Two ring-shaped electromagnets hold a 12 kg pump rotor at its height by pulling on a disc on its shaft. The same part lands in the lower touchdown bearings when power fails. Depths run down from the shaft's shoulder.

- Shaft: stub Ø17.99 mm below a Ø32 shoulder. A nut clamps the part from below, with its face at 34.1 mm.
- Magnets: pole faces 0.4 mm above the shoulder and 8.4 mm below it, with 0.4 mm gaps to the disc. Poles lie at radius 17 to 24 and 35.5 to 41 mm. The lower magnet has a Ø33 bore.
- A fixed ring of bore Ø82 surrounds the disc.
- Bearings: bore Ø25, from 19.9 to 33.9 mm. Clearance 0.15 mm sideways and 0.2 mm downward.
- Speed: 22,020 rpm.
- A magnet stuck at full current can pull with about 2.3 kN.
- Quantity: 400 a year.

This part must be magnetic, and hard where it lands. 42CrMo4 is both once hardened. I turn disc and hub in one piece, so that the landing faces and magnet faces keep their places to each other, then harden, grind and nickel-plate it.

The gaps make the disc 8 mm thick. At radius 24 that gives the field 2π x 24 x 8 = 1,206 mm², more than the 902 mm² of the upper inner pole, so the disc doesn't choke it. The Ø80 rim clears the ring around it by 1 mm. It moves at 92 m/s, which puts about 0.83 x 7,850 x 92² = 55 MPa at the bore.

The hub is Ø28.8 down to a shoulder at 19.7 mm, which lands on the bearings after 0.2 mm. Below it the journal is Ø24.7, 0.15 mm clear all round, and it runs down to the nut. An undercut 0.6 mm deep lets the grinding wheel finish right up to the shoulder.

The part in OpenSCAD (millimetres):

```openscad
// Thrust disc. Its hub is the lower touchdown journal; z = 0 at the shaft's shoulder

$fn = 96;

COLUMN_TOP = 342;
STUB_R = 9;
SENSOR_H = 10;
RADIAL_H = 28;
MOTOR_H = 32;
SHORT_GAP = 10;
LONG_GAP = 22;
UPPER_YOKE_H = 20;
LOWER_YOKE_H = 26;
DISC_T = 8;
MAGNET_GAP = 0.4;
RADIAL_PLAY = 0.15;
END_PLAY = 0.2;
LOWER_BEARING = [12.5, 18.5, 7];
RELIEF_R = 0.6;
RELIEF_W = 2.5;
RELIEF_RAMP = 1.5;
SHIM_T = 0.5;
LOWER_SEAT = 2 * (LOWER_BEARING[2] + SHIM_T);
UPPER_SENSOR_Z = COLUMN_TOP - 20 - SENSOR_H;
UPPER_CORE_Z = UPPER_SENSOR_Z - SHORT_GAP - RADIAL_H;
MOTOR_Z = UPPER_CORE_Z - LONG_GAP - MOTOR_H;
LOWER_CORE_Z = MOTOR_Z - LONG_GAP - RADIAL_H;
LOWER_SENSOR_Z = LOWER_CORE_Z - SHORT_GAP - SENSOR_H;
FOOT_Z = LOWER_SENSOR_Z - 14;
DISC_Z = FOOT_Z - UPPER_YOKE_H - MAGNET_GAP;
LOWER_YOKE_Z = DISC_Z - DISC_T - MAGNET_GAP;
HOLDER_Z = LOWER_YOKE_Z - LOWER_YOKE_H;
NUT_Z = HOLDER_Z + SHIM_T - END_PLAY;
LANDING_Z = HOLDER_Z + LOWER_SEAT - SHIM_T + END_PLAY;

// A rounded undercut at a shoulder, where the grinding wheel runs out
function relief(r, z) = [
    for (a = [90 : 7.5 : 180]) [r + RELIEF_R * cos(a), z - RELIEF_R + RELIEF_R * sin(a)],
    [r - RELIEF_R, z - RELIEF_W + RELIEF_RAMP],
    [r, z - RELIEF_W]
];

shoulder = LANDING_Z - DISC_Z;
end = NUT_Z - DISC_Z;
journal_r = LOWER_BEARING[0] - RADIAL_PLAY;

rotate_extrude()
    polygon(concat(
        [[STUB_R, 0], [40, 0], [40, -DISC_T], [15.5, -DISC_T], [14.4, -DISC_T - 2], [14.4, shoulder]],
        relief(journal_r, shoulder),
        [[journal_r, end], [STUB_R, end]]
    ));
```
